Design the swinging cradle of a tilting rotary table, which holds the table's whole drive. Heights are from the tilt axis, lengths from the table's vertical axis.
- Tilt shaft: flange face at 116 mm, 60 mm spigot 5 long, eight M8 screws on 118 mm.
- Trunnion: 45 mm, pressed in at the other end, 135 mm out.
- Table bearing: 130 mm outside, 34 to 50 above.
- Clamp: 162 mm piston, 5 bar; its 189.5 mm end plate seats 76 below.
- Worm: parallel to the tilt axis, 84 to one side at axis height, in 52 mm bearings. Its geared motor mounts on the trunnion end, 61.25 farther out.
- Stop dog: 16 mm spigot on the shaft end, 96 mm out on the worm's side.
- Load: 10,800 N down on the table; reactions 5.7 kN at 162 mm and 5.1 kN at 181.5 mm.
- It swings from −32 to 112 degrees, positive with the worm's side rising, above a base 181 mm below.
- 0.8 litres of oil; coolant outside; 300 a year.

The cradle is a beam between two bearings and also the gearbox of the table. Sand-cast GJL-300 gives both in one oil-tight piece, which is stress relieved and then milled.

The body is 251 mm long and 140 mm high. Its plain side is widest at axis height, 104 mm out against 102 at the bottom, so the mould parts there and both halves have draft. On the worm's side it bulges to 121 mm, which leaves 11 mm of iron outside the 52 mm bore and a seat for the stop dog. A box at the trunnion end encloses the gears and gives the motor a flat face.

Bending is greatest at the table's axis: 5,700 × 0.162 = 923 Nm. The big bores leave mainly the side walls there. Even one wall of 17 × 128 mm alone would see 923,000 / (17 × 128² / 6) = 20 MPa, which is low for this iron. The trunnion's bore is blind, 38 mm deep, so no oil can leak along it.

The part in build123d (millimetres):

```python
"""Cradle. The tilt axis runs along Y at Z = CENTRE; the table's axis is vertical at Y = TABLE_Y; the worm is on the -X side."""

from math import cos, radians, sin
from build123d import *

CENTRE = 200
TABLE_Y = 290
EDGE = 0.5  # chamfer on the cradle's open edges
G18, G14 = 9.73, 13.16  # ISO 228 G1/8 and G1/4
PITCH = {5: 0.8, 6: 1, 8: 1.25, 10: 1.5, G18: 0.907, G14: 1.337}
CORE = {5: 4.2, 6: 5, 8: 6.8, 10: 8.5, G18: 8.8, G14: 11.8}
TAP_DEPTH = {5: 10, 6: 14, 8: 19, 10: 21, G18: 9, G14: 13}
CLEAR = {5: 5.5, 6: 6.6, 8: 9, 10: 11}
LEFT = -135
RIGHT = 108
DRAIN_AT = (86, 30)
PIN_D = 8
PIN_IN = 11
BACK = -86
PLATE_SEAT = -76
PORT_Z = -64.5
SPIGOT_END = -61.5
RING_SEAT = -28
CHAMBER_END = 14
BEARING_Z = 34
CAP_SEAT = 52
FRONT = 64
PLATE_D, SPIGOT_D, PISTON_D, CHAMBER_D, SHOULDER_D, BEARING_D, CAP_D = 190, 164, 162, 142, 118, 130, 164  # bores behind the end plate
BACK_BORES = [(PLATE_D, PLATE_SEAT), (SPIGOT_D, SPIGOT_END), (PISTON_D, RING_SEAT), (CHAMBER_D, CHAMBER_END), (SHOULDER_D, BEARING_Z)]
LEAD_INS, LEAD_IN, LEAD_IN_L = [(SPIGOT_D, PLATE_SEAT), (PISTON_D, SPIGOT_END)], 1, 2.5  # the piston's seal passes the air port unsqueezed
CAP_RING_Z = 50.5
FRONT_BORES = [(CAP_D, CAP_SEAT), (BEARING_D + 5.4, CAP_RING_Z), (BEARING_D, BEARING_Z)]
FAR_SEAL = (45, 60, 8)
FLANGE_Z = (74, 88)
PILOT_D = 60
PILOT_H = 5
WORM_OFFSET = 84
WORM_BEARING = (20, 52, 15)
FAR_SEAT = -71
CASE_FLOOR = 96
CASE_FACE = -LEFT
SHIM_T = 1  # ground to the gauged bore and worm: the far shim centres the worm, the near one preloads its bearings
WORM_FLOOR = FAR_SEAT - SHIM_T
WORM_RELIEF = 44
MODULE = 1.25
GEAR_TEETH = 70
PINION_TEETH = 28
MOTOR_OFFSET, GEAR_ROOM, PINION_ROOM = MODULE * (GEAR_TEETH + PINION_TEETH) / 2, 95, 44
MOUNT_X = (-57, 110)
MOUNT_W = 116
MOUNT_SCREWS, MOUNT_PINS = [(x, y) for x in (-47, 26, 100) for y in (-49, 49)], [(MOTOR_OFFSET, y) for y in (-47, 47)]
CRADLE_Y, CRADLE_HALF, BULGE_X, CASE_Y, PORT_X = (FLANGE_Z[1] - BACK, TABLE_Y + CASE_FACE), 102, -120, 372, 100
CRADLE_ROOMS = [((-48, 204, 182), (86, 378, 220)), ((-92, 250, 186), (-36, 330, 211))]
TRUNNION_D = FAR_SEAL[0]
TRUNNION_IN = 38
SUPPORT_Y = 442
DOG_R = 96
DOG_SPIGOT = (16, 8)


def polar(r, angle):
    return r * cos(radians(angle)), r * sin(radians(angle))


def circle_of(d, count, start=0):
    return [polar(d / 2, start + 360 * i / count) for i in range(count)]


PLATE_SCREWS = [polar(87, a + half) for half in (0, 180) for a in (15, 50, 75, 90, 105, 130, 165)]
CAP_SCREWS = circle_of(146, 8, 22.5)
SHAFT_SCREWS = circle_of(118, 8, 22.5)
WORM_CAP_SCREWS = circle_of(64, 4, 45)
PACK_SCREWS = circle_of(152, 16)[2:-1]
AXES = TILT, TURN = Pos(0, -BACK, CENTRE) * Rot(X=-90), Pos(0, TABLE_Y, CENTRE)
WORMS = [Plane((0, -BACK, CENTRE - WORM_OFFSET), (0, 0, 1), (-1, 0, 0)).location, Pos(-WORM_OFFSET, TABLE_Y, CENTRE) * Rot(X=-90)]
PACKS = [TILT * Rot(Z=90), TURN * Rot(Z=180)]
CASES = [WORMS[0] * Pos(Z=CASE_FACE), WORMS[1] * Pos(Z=CASE_FACE) * Rot(Z=180)]
AIR_PORTS = [TILT * Pos(LEFT, -40, PORT_Z) * Rot(Y=-90), TURN * Pos(-PORT_X, 44, PORT_Z) * Rot(Y=-90)]
DRAINS = [Pos(DRAIN_AT[0], 3, DRAIN_AT[1]) * Rot(X=90), TURN * Pos(PORT_X, -30, -11) * Rot(Y=90)]
LEVELS = [TILT * Pos(RIGHT - 3, 30) * Rot(Y=90), TURN * Pos(PORT_X, 30, 6) * Rot(Y=90)]
FILLERS = [Pos(LEFT + 1, 86, 241) * Rot(Y=-90), TURN * Pos(-WORM_OFFSET, 115, FRONT - 1)]  # above the oil at every tilt
AIR_DRILL, OIL_DRILL, SPOT_D = (68, 36), (44, 22), 18
CRADLE_FACE = TILT * Pos(Z=FLANGE_Z[1]) * Rot(X=180)
STRIKER = CRADLE_FACE * Pos(-DOG_R, 0)
SUPPORT, TRUNNION = [Pos(0, y, CENTRE) * Rot(X=-90) for y in (SUPPORT_Y, CRADLE_Y[1])]
UP, DOWN = [(Align.CENTER, Align.CENTER, end) for end in (Align.MIN, Align.MAX)]


def panel(us, vs, radius=0, rim=0, holes=(), hole_d=CLEAR[6]):
    """A rectangle between two pairs of limits; with a rim, a frame."""
    w, h = us[1] - us[0], vs[1] - vs[0]
    with BuildSketch() as flat:
        with Locations((sum(us) / 2, sum(vs) / 2)):
            RectangleRounded(w, h, radius) if radius else Rectangle(w, h)
            if rim:
                RectangleRounded(w - 2 * rim, h - 2 * rim, 5, mode=Mode.SUBTRACT)
        if holes:
            with Locations(*holes):
                Circle(hole_d / 2, mode=Mode.SUBTRACT)
    return flat.face()


def at(points, z=0, frame=Pos()):
    return [frame * Pos(x, y, z) for x, y in points]


def under(points, z):
    return [place * Rot(X=180) for place in at(points, z)]


def drill(places, d, depth):
    with Locations(*places):
        Cylinder(d / 2, depth, align=DOWN, mode=Mode.SUBTRACT)


def twist_drill(places, d, depth):
    drill(places, d, depth)
    with Locations(*[place * Pos(Z=-depth) for place in places]):
        Cone(0, d / 2, 0.3 * d, align=DOWN, mode=Mode.SUBTRACT)


def core_depth(d, depth):
    return depth + 3 * PITCH[d]


def tap(places, d, depth=None):
    drill(places, d, depth or TAP_DEPTH[d])
    drill(places, CORE[d], core_depth(d, depth or TAP_DEPTH[d]))


def drive_seats(i):
    """Bores, gear case, air passage and tapped holes of one drive."""
    axis, worm, case = AXES[i], WORMS[i], CASES[i]
    for d, z in BACK_BORES:
        drill([axis * Pos(Z=z)], d, z - BACK)
    for d, z in FRONT_BORES:
        drill([axis * Pos(Z=FRONT)], d, FRONT - z)
    for d, z in LEAD_INS:
        with Locations(axis * Pos(Z=z)):
            Cone(d / 2 + LEAD_IN, d / 2, LEAD_IN_L, align=UP, mode=Mode.SUBTRACT)
    tap([PACKS[i] * place for place in under(PACK_SCREWS, RING_SEAT)], 5)
    drill(at(MOUNT_PINS, 0, case), PIN_D, PIN_IN + 1)
    drill([case], WORM_BEARING[1], CASE_FACE - WORM_FLOOR)
    drill([case], WORM_RELIEF, CASE_FACE - WORM_FLOOR + 3)
    drill([case], GEAR_ROOM, CASE_FACE - CASE_FLOOR)
    drill([case * Pos(MOTOR_OFFSET, 0)], PINION_ROOM, CASE_FACE - CASE_FLOOR)
    tap([axis * place for place in under(PLATE_SCREWS, PLATE_SEAT)] + at(WORM_CAP_SCREWS, CASE_FLOOR, worm), 5)
    tap(at(CAP_SCREWS, CAP_SEAT, axis) + at(MOUNT_SCREWS, 0, case), 6)
    tap([AIR_PORTS[i]], G18)
    drill([AIR_PORTS[i]], 5, AIR_DRILL[i])
    ports = [DRAINS[i], LEVELS[i], FILLERS[i]]
    drill([port * Pos(Z=5) for port in ports + [AIR_PORTS[i]]], SPOT_D, 5)
    tap(ports, G14)
    twist_drill(ports, CORE[G14], OIL_DRILL[i])


def dog_seats(places):
    drill(places, *DOG_SPIGOT)
    tap([place * Pos(Z=-DOG_SPIGOT[1]) for place in places], 10)


def oil_rooms(boxes):
    with BuildPart() as room:
        for low, high in boxes:
            box = Solid.make_box(*(Vector(high) - Vector(low)), Plane(low))
            add(box.fillet(6, box.edges()))
    return room.part


def cradle_outline(stock=0):
    """Across the tilt axis, drafted both ways from it, with the bulge for the worm."""
    half, low, high = CRADLE_HALF, PLATE_SEAT - stock, FRONT + stock
    with BuildSketch(Plane.XZ.shift_origin((0, 0, CENTRE))) as flat:
        Polygon((-half, low), (half, low), (half + 2, 0), (half, high - 12), (half - 12, high), (-half, high),
                (-half - 1, 42), (BULGE_X, 20), (BULGE_X - 1, 0), (BULGE_X, -20), (-half - 1, -42), align=None)
        fillet(flat.vertices().filter_by(lambda v: v.X < -half - 0.5 and v.Y != 0), 10)
    return flat.sketch


def cradle_case():
    with BuildPart() as case:
        extrude(Pos(Z=CENTRE) * panel((-WORM_OFFSET - MOUNT_X[1] - 2, -WORM_OFFSET), (CASE_Y, CRADLE_Y[1] + 5), 5), MOUNT_W / 2, both=True, taper=1.5)
    return case.part


with BuildPart() as cradle:
    extrude(Pos(Y=CRADLE_Y[0]) * cradle_outline(), CRADLE_Y[0] - CRADLE_Y[1])
    chamfer(cradle.edges().filter_by(Axis.Y, reverse=True), EDGE)
    add(cradle_case())
    split(bisect_by=Plane.XZ.offset(-CRADLE_Y[1]))
    add(oil_rooms(CRADLE_ROOMS), mode=Mode.SUBTRACT)
    drive_seats(1)
    drill([CRADLE_FACE], PILOT_D, PILOT_H + 1)
    tap(at(SHAFT_SCREWS, 0, CRADLE_FACE), 8)
    dog_seats([STRIKER])
    drill([TRUNNION], TRUNNION_D, TRUNNION_IN)

result = cradle.part
```
